- Closes the top of a small quadcopter's body and ties its posts together.
- Datum: craft centre, x forward, y left.
- Rests on four posts with M2 threads at (21, ±9.3) and (-24.5, ±10).
- Two camera frames rise from below. Their tabs, 2.5 x 2 mm, are centred at (25.95, ±8) and reach 1.3 mm above the post tops; they must not stand proud. The frames' shoulders are 0.04 mm higher than the posts, and this part must press on them. The frames rise again at x = 30.
- An action camera mount is bolted to the front two holes of an M2 pattern, 20 mm square, about the centre. The rear two are spare; the pattern is a standard one for small boards.
- An aerial lead comes up on the centreline near x = -18.
- Loads: 2.6 N from the action camera; 70 N sideways in a crash.
- 5,000 a year, outdoors.

A flat 7075-T6 sheet does the whole job, and I make it 1.5 mm thick so that the 1.3 mm tabs end below its upper face. The four post screws pull it down over the 0.04 mm step, and that spring holds the camera frames.

It is stamped, which sets a rule for the outline: no hole or web narrower than the sheet is thick. The smallest holes are 2.2 mm, and the narrowest webs, beside the tab slots, are 1.5 mm. Those slots have round ends, 4.1 x 2.2 mm overall, so the punch has no sharp corners and the square tabs still enter.

The front ends in two horns at x = 29.5, half a millimetre behind the frames. The rear is open between the post holes, so the aerial lead rises without being threaded through. Notched sides and two round holes take out weight.

The part in CadQuery (millimetres):

```python
"""Top plate."""

import math

import cadquery as cq

M2_CLEAR = 2.2
SPARE = 20
FRONT_POST, REAR_POST = (21, 9.3), (-24.5, 10)
TOP_T = 1.5
TOP_OUTLINE = [(22, 4, 2.5), (29.5, 6, 1), (29.5, 11, 1.5), (9, 13.8, 3), (1, 6, 3), (-9, 14.3, 3), (-18, 11.8, 6),
               (-27.5, 14, 2.8), (-27.5, 6.5, 2.8), (-22, 7.3, 2), (-10.3, 4.2, 1.2), (-12.3, 1.5, 3)]
TOP_HOLES = [(-3.2, 7.5), (5.5, 3.5)]  # x, diameter
CAGE_T, CAMERA_W = 2, 14  # standard 14 mm nano camera bay
CAGE_Y = (CAMERA_W + CAGE_T) / 2
HIGH_TAB = (24.7, 27.2)
TAB_PLAY = 0.2
HIGH_SLOT_L = HIGH_TAB[1] - HIGH_TAB[0] - 3 * TAB_PLAY
HIGH_SLOT_W = CAGE_T + TAB_PLAY
MOTORS = [(-1, -1, 266), (1, -1, 278), (-1, 1, 213), (1, 1, 201)]  # signs of x and y at a square's corners; the third number is not used here
SIDES = (-1, 1)


def flipped(corners, sx=1, sy=1):
    """The corners mirrored, still running anticlockwise."""
    return [(sx * x, sy * y, r) for x, y, r in corners][::sx * sy]


def both_sides(corners):
    return corners + flipped(corners, sy=-1)


def rounded(corners):
    """A closed outline through corners (x, y, radius)."""
    outline = cq.Workplane("XY")
    points = [cq.Vector(x, y) for x, y, _ in corners]
    for i, (x, y, r) in enumerate(corners):
        corner = points[i]
        back = (points[i - 1] - corner).normalized()
        ahead = (points[(i + 1) % len(points)] - corner).normalized()
        half = back.getAngle(ahead) / 2
        reach = r / math.tan(half)
        start = corner + back * reach
        middle = corner + (back + ahead).normalized() * (r / math.sin(half) - r)
        end = corner + ahead * reach
        outline = outline.lineTo(start.x, start.y) if i else outline.moveTo(start.x, start.y)
        outline = outline.threePointArc((middle.x, middle.y), (end.x, end.y))
    return outline.close()


def square(pitch):
    return [(sx * pitch / 2, sy * pitch / 2) for sx, sy, _ in MOTORS]


POSTS = [(x, s * y) for x, y in (FRONT_POST, REAR_POST) for s in SIDES]

plate = (
    rounded(both_sides(TOP_OUTLINE))
    .extrude(TOP_T)
    .faces(">Z")
    .workplane(origin=(0, 0, 0))
    .pushPoints([(sum(HIGH_TAB) / 2, s * CAGE_Y) for s in SIDES])
    .slot2D(HIGH_SLOT_L + HIGH_SLOT_W, HIGH_SLOT_W)
    .cutThruAll()
    .pushPoints(POSTS + square(SPARE))
    .hole(M2_CLEAR)
)
for x, d in TOP_HOLES:
    plate = plate.pushPoints([(x, 0)]).hole(d)

result = plate
```
